This plate ties a travelling hoist to its rails. Datum is its middle, x along the rails, y up; one side faces the rails.

Rail side: four guide blocks at x = ±140, y = ±72, each with M6 threads 8 deep at ±17.5 by ±17.5. Other side: a neck on eight M8 screws from the rail side, at x = ±48 and ±72, y = -34 and 22, located by two 8 mm dowels at x = ±60, y = -6. A gearbox sits at x = -175, y = -6: flange 85 by 128, pilot 70, M6 screws at ±34 by ±54, in upright slots of 8.6 by 6.6 in the flange. It must slide 1 mm up and down to set its pinion. A block below it takes M5 screws at x = -210 and -140, y = -92. Shock absorbers with 14 mm heads strike the ends at x = ±220, in a plane 10 mm from the blocks. The hoist weighs 87 kg loaded and hangs at most 0.85 m out. Housing: y = -130 to 110. Six a year.

All 87 kg at 0.85 m would be 725 N m, or 5 kN at each pair of blocks. From block centre to neck screws is 50 mm, so a 20 mm plate sees about 26 MPa, even if only its middle 180 mm, less four 9 mm screw holes, carried the load. I choose that thickness for stiffness, and it puts the shock absorbers' heads on the middle of the plate's thickness.

Aluminium 6061-T6 is light to accelerate and quick to mill. The plate is 440 by 200 mm and anodised.

The sixteen block screws sit in counterbores 11 wide and 7 deep. Some lie under the gearbox's flange, so their heads must be below the face.

The gearbox's opening is 72 mm for its 70 mm pilot, which gives the 1 mm each way. Its four M6 threads and the two M5 are tapped through.

The dowel holes are reamed to 7.98 mm, 14.5 deep, in the same set-up as the blocks' holes and the plate's upper edge. That alone doesn't keep the neck square to the rails: the blocks' screws have 0.3 mm of play each way in their 6.6 mm holes, and at x = ±157.5 that lets the plate turn by 1.9 mm per metre. So before these screws are tightened, and before neck and gearbox go on, the plate is run along the rails past a dial gauge and set until its upper edge runs true. Once they are tight, plate and blocks slide off the rails' end together, because the neck's screws go in from the rail side.

The part in CadQuery (millimetres):

```python
"""Carriage plate. Seen from the neck's side: x runs to the right along the rails, y up; z = 0 is the face on the guide blocks."""

import cadquery as cq

TRACK_Z = 1130
RAIL_Z = 72
CARRIAGE_BLOCK_Y = 140
RUNNER = {25: (40, 5.5, 48, 84, 35, 35, 6, 8), 20: (30, 4.6, 44, 77.5, 36, 32, 5, 6), 15: (28, 4.3, 34, 61.4, 26, 26, 4, 5)}
PINION_Y = 175
PINION_Z = TRACK_Z - 6
GEARBOX_PILOT = 70
GEARBOX_HOLES = (34, 54)
MESH_SET = 1
JACK_H = 16
JACK_SCREWS = [(-35, 0), (35, 0)]
PLATE_T, CARRIAGE_HALF, CARRIAGE_H = 20, 220, 200
COLUMN_BOLTS = [(y, z) for y in (-72, -48, 48, 72) for z in (-28, 28)]  # from the neck's middle
COLUMN_DOWELS = [(-60, 0), (60, 0)]
DOWEL_HOLE = 7.98
DOWEL_DEEP = 14.5
CLEAR = {3: 3.4, 4: 4.5, 5: 5.5, 6: 6.6, 8: 9, 12: 13}


def grid(half_u, half_v):
    return [(u, v) for u in (-half_u, half_u) for v in (-half_v, half_v)]


def runner_holes(size):
    return grid(RUNNER[size][4] / 2, RUNNER[size][5] / 2)


def carriage_block_screws():
    """Along the rails and up, from the plate's middle."""
    return [(y + u, z + v) for y, z in grid(CARRIAGE_BLOCK_Y, RAIL_Z) for u, v in runner_holes(25)]


level = PINION_Z - TRACK_Z
plate = (
    cq.Workplane("XY")
    .box(2 * CARRIAGE_HALF, CARRIAGE_H, PLATE_T, centered=(True, True, False))
    .edges("|Z")
    .fillet(4)
    .faces(">Z")
    .workplane()
    .pushPoints(carriage_block_screws())
    .cboreHole(CLEAR[6], 11, 7)
    .pushPoints([(u, level + v) for u, v in COLUMN_BOLTS])
    .hole(CLEAR[8])
    .pushPoints([(u - PINION_Y, level + v) for u, v in grid(*GEARBOX_HOLES)])
    .hole(6)
    .pushPoints([(u - PINION_Y, (JACK_H - CARRIAGE_H) / 2) for u, _ in JACK_SCREWS])
    .hole(5)
    .pushPoints([(-PINION_Y, level)])
    .hole(GEARBOX_PILOT + 2 * MESH_SET)
    .pushPoints([(u, level + v) for u, v in COLUMN_DOWELS])
    .hole(DOWEL_HOLE, DOWEL_DEEP)
)

result = plate
```
